The first link of a gripper finger is a channel, and this is the cheek opposite its drive drum. Distances are from the base axis along the link and from the link's mid plane. It grips two parallel 3 mm shafts, at 0 and 100 mm, whose bearings' inner rings end 13 and 13.5 mm from the mid plane. The shafts themselves end at 18 mm. The base shaft is 4 mm thick in its bearings, and steps down to 3 mm at a shoulder 13.05 mm from the mid plane, which the cheek meets. A 2 mm floor panel joins it to the other cheek with M2 screws at 31, 50 and 80 mm, 11 mm from the mid plane. When the link swings 37 degrees inward from plumb, it must stop on the edge of a base plate that lies 8 to 12 mm from the mid plane and reaches 10 mm below the base axis. A knock puts 40 N across the link at its far end. We need four a year.

One plate of 6061-T6, 4 mm thick, fills the room from 14 mm out to the shafts' ends. It is milled with both shaft holes and everything on the inner face in one set-up, which keeps the shafts parallel.

Between the axes it is 12 mm deep. If it took the whole knock alone, 40 N × 100 mm = 4,000 N mm would give 42 MPa on a 12 × 4 mm section. Toward each shaft it narrows to 6 mm, and a 1.6 mm slit lets an M1.6 screw close the hole on the shaft. The shafts can so be slid in and taken out without force.

Small bosses reach in to 0.05 mm from each inner ring, and touch nothing else of the bearing. Three 6 mm square posts take the floor panel's screws. A lug near the base axis reaches in to 8 mm, and its face is cut to lie on the base plate's edge at 37 degrees.

The part in FreeCAD (millimetres):

```python
"""Side plate."""

import FreeCAD as App
import Part
from FreeCAD import Vector

LINK = 100  # base axis to elbow
SWING_RANGE = (-35, 85)
CLEAR = {1.6: 1.8, 2: 2.2, 2.5: 2.7, 3: 3.4, 4: 4.5, 5: 5.5}
LEAD_IN = 0.3
CORNER = 1.6
END_PLAY = 0.05
BASE_BEARING = (4, 9, 4, 10.3, 1)
PIVOT_BEARING = (3, 7, 3, 8.1, 0.8)
RING_WALL = 0.8  # inner ring, and the boss that faces it
PIN_D = PIVOT_BEARING[0]
BAR_BOTTOM = -10
GAP = 8  # mid plane to the inner face of a base plate
PLATE_T = 4
PLATE_OUT = GAP + PLATE_T
LINK_IN, LINK_T = 14, 4  # mid plane to a plate, and its thickness
LINK_OUT = LINK_IN + LINK_T
BEAM_IN, BEAM_OUT = -3, 9
PRONG = 7  # past an axis
SLIT = 1.6  # of the clamps
CLAMP_X = 4
OVERTRAVEL = 2  # degrees from the end of a range to its stop
BEAM_STOP_X = (12.8, 19.5)
POSTS_X, POST_W, POST_Z = (31, 50, 80), 6, 11  # the web is screwed to these
WEB_T = 2
DISTAL_HUB_Z = 12.7
DOWN = Vector(0, 0, -1)
ALONG_Y = Vector(0, 1, 0)
AGAINST_Y = Vector(0, -1, 0)


def nearest(items, point):
    return min(items, key=lambda item: (item.CenterOfMass - point).Length)


def patch(corners, z, height):
    """Each corner is rounded by its own third number."""
    points = [Vector(x, y, z) for x, y, r in corners]
    shape = Part.Face(Part.makePolygon(points + points[:1])).extrude(Vector(0, 0, height))
    for x, y, r in corners:
        shape = shape.makeFillet(r, [nearest(shape.Edges, Vector(x, y, z + height / 2))])
    return shape


def seat(d, depth, point):
    """A reamed hole down from a point, with a lead-in at its mouth."""
    mouth = d / 2 + LEAD_IN
    return Part.makeCylinder(d / 2, depth, point, DOWN).fuse(Part.makeCone(mouth, 0, mouth, point, DOWN))


def stop_lug(turn):
    """The link's stop lug, faced so that it lies on a base plate's edge when the link has turned so far."""
    height = LINK_IN - GAP
    lug = Part.makeBox(BEAM_STOP_X[1] - BEAM_STOP_X[0], -2 * BEAM_IN, height, Vector(BEAM_STOP_X[0], BEAM_IN, -LINK_IN))
    bar = Part.makeBox(LINK, -2 * BAR_BOTTOM, height, Vector(-LINK / 2, BAR_BOTTOM, -LINK_IN))
    bar.rotate(Vector(0, 0, 0), Vector(0, 0, 1), -turn)
    return lug.cut(bar)


BASE_BOSS_Z = PLATE_OUT + BASE_BEARING[4] + END_PLAY
ELBOW_BOSS_Z = DISTAL_HUB_Z + PIVOT_BEARING[4] + END_PLAY
POST_Y = BEAM_IN + WEB_T
SIDE_CLAMPS = [Vector(x, -BEAM_IN, -LINK_IN - LINK_T / 2) for x in (-CLAMP_X, LINK + CLAMP_X)]

plate = patch([(-PRONG, BEAM_IN, 1), (LINK + PRONG, BEAM_IN, 1), (LINK + PRONG, -BEAM_IN, 1), (LINK + 1, -BEAM_IN, CORNER),
               (LINK - 2, BEAM_OUT, 3), (2, BEAM_OUT, 3), (-1, -BEAM_IN, CORNER), (-PRONG, -BEAM_IN, 1)], -LINK_OUT, LINK_T)

# On the plate's inner face: a boss for each inner ring, three posts for the web, and the inward stop.
lugs = [stop_lug(SWING_RANGE[0] - OVERTRAVEL - 90)]
holes = []
for x, z, d in ((0, BASE_BOSS_Z, BASE_BEARING[0]), (LINK, ELBOW_BOSS_Z, PIN_D)):
    lugs.append(Part.makeCylinder(d / 2 + RING_WALL, LINK_IN - z, Vector(x, 0, -LINK_IN)))
    holes.append(seat(PIN_D, LINK_OUT - z, Vector(x, 0, -z)))
for x in POSTS_X:
    lugs.append(Part.makeBox(POST_W, POST_W, 2 * (LINK_IN - POST_Z), Vector(x - POST_W / 2, POST_Y, -LINK_IN)))
    holes.append(Part.makeCylinder(1, POST_W, Vector(x, POST_Y, -POST_Z), ALONG_Y))

# The slit that leads to the base shaft's hole, and the one from the elbow shaft's.
for x in (-PRONG - 1, LINK):
    holes.append(Part.makeBox(PRONG + 1, SLIT, LINK_OUT, Vector(x, -SLIT / 2, -LINK_OUT)))

for p in SIDE_CLAMPS:
    holes.append(Part.makeCylinder(CLEAR[1.6] / 2, -BEAM_IN, p, AGAINST_Y))
    holes.append(Part.makeCylinder(1.6 / 2, -2 * BEAM_IN, p, AGAINST_Y))

plate = plate.multiFuse(lugs).removeSplitter()
for hole in holes:
    plate = plate.cut(hole)

result = plate.removeSplitter()
Part.show(result)
```
